- Under a hot glue valve, this part holds the valve seat up in the body, and with it the stack of pieces above the seat.
- Datum: the body's underside, on the needle's axis.
- Body: 31 wide, 28 deep, M3 threads 6.5 deep at ±11 across and ±10 fore and aft.
- Seat: flange 16 across, from 0.2 to 2.5 below the datum when the stack is tight. Below the flange it has an 11 mm root and an M10 x 1 stub.
- A nut, 15 across flats, sits on the stub from 12 below the datum and is often undone.
- Glue at 7 bar pushes the seat down with about 80 N.
- The stack's weakest piece bears 5 kN at most.
- Up to 150 °C, with glue residue.
- 300 a year.

If this plate touched the body, its screws could be tight while the stack stayed loose. So its top stands 0.2 off the body and all the clamping force goes through the seat's flange.

A 16.25 mm recess takes the flange, with its floor 2.5 below the datum. An 11.2 mm hole lets the root and stub through and leaves a ledge that carries the flange.

Four M3 screws at 0.7 N m give about 0.7 / (0.2 x 0.003) = 1.17 kN each, 4.7 kN in all. That is far above the glue's 80 N and within the stack's 5 kN, but a usual full M3 torque would exceed it. They are tightened crosswise.

The underside is 11 below the datum, 1 clear of the nut, and the screw heads sink into 4 mm counterbores, away from the spanner. Brass is milled from bar and stands the heat.

CAD program (OpenSCAD, mm):

```openscad
// Seat plate. Stands just off the body, so that its screws clamp seat, washer and partition against the body's shoulder.

$fn = 96;
eps = 0.01;

CLEAR_M3 = 3.4;

VALVE_HALF = 15.5;
VALVE_DEEP = 14;
VALVE_SCREWS = [for (x = [-11, 11], y = [-10, 10]) [x, y]];
SEAT_PLATE_T = 11;
SEAT_NIP = 0.2;
SEAT_FLANGE = [16, 2.5];     // diameter, depth
NOZZLE_THREAD = [10, 1];     // diameter, pitch

module slab(xs, ys, zs) {
    translate([xs[0], ys[0], zs[0]])
        cube([xs[1] - xs[0], ys[1] - ys[0], zs[1] - zs[0]]);
}

module plate() {
    difference() {
        slab([-VALVE_HALF + 0.5, VALVE_HALF - 0.5],
             [-VALVE_DEEP, VALVE_DEEP],
             [-SEAT_PLATE_T, -SEAT_NIP]);

        translate([0, 0, -SEAT_FLANGE[1]])
            cylinder(d = SEAT_FLANGE[0] + 0.25, h = SEAT_FLANGE[1]);
        translate([0, 0, -SEAT_PLATE_T - eps])
            cylinder(d = NOZZLE_THREAD[0] + 1.2, h = SEAT_PLATE_T + eps);

        for (p = VALVE_SCREWS)
            translate([p[0], p[1], -SEAT_PLATE_T - eps]) {
                cylinder(d = CLEAR_M3, h = SEAT_PLATE_T + eps);
                cylinder(d = 6.2, h = 4 + eps);
            }
    }
}

plate();
```
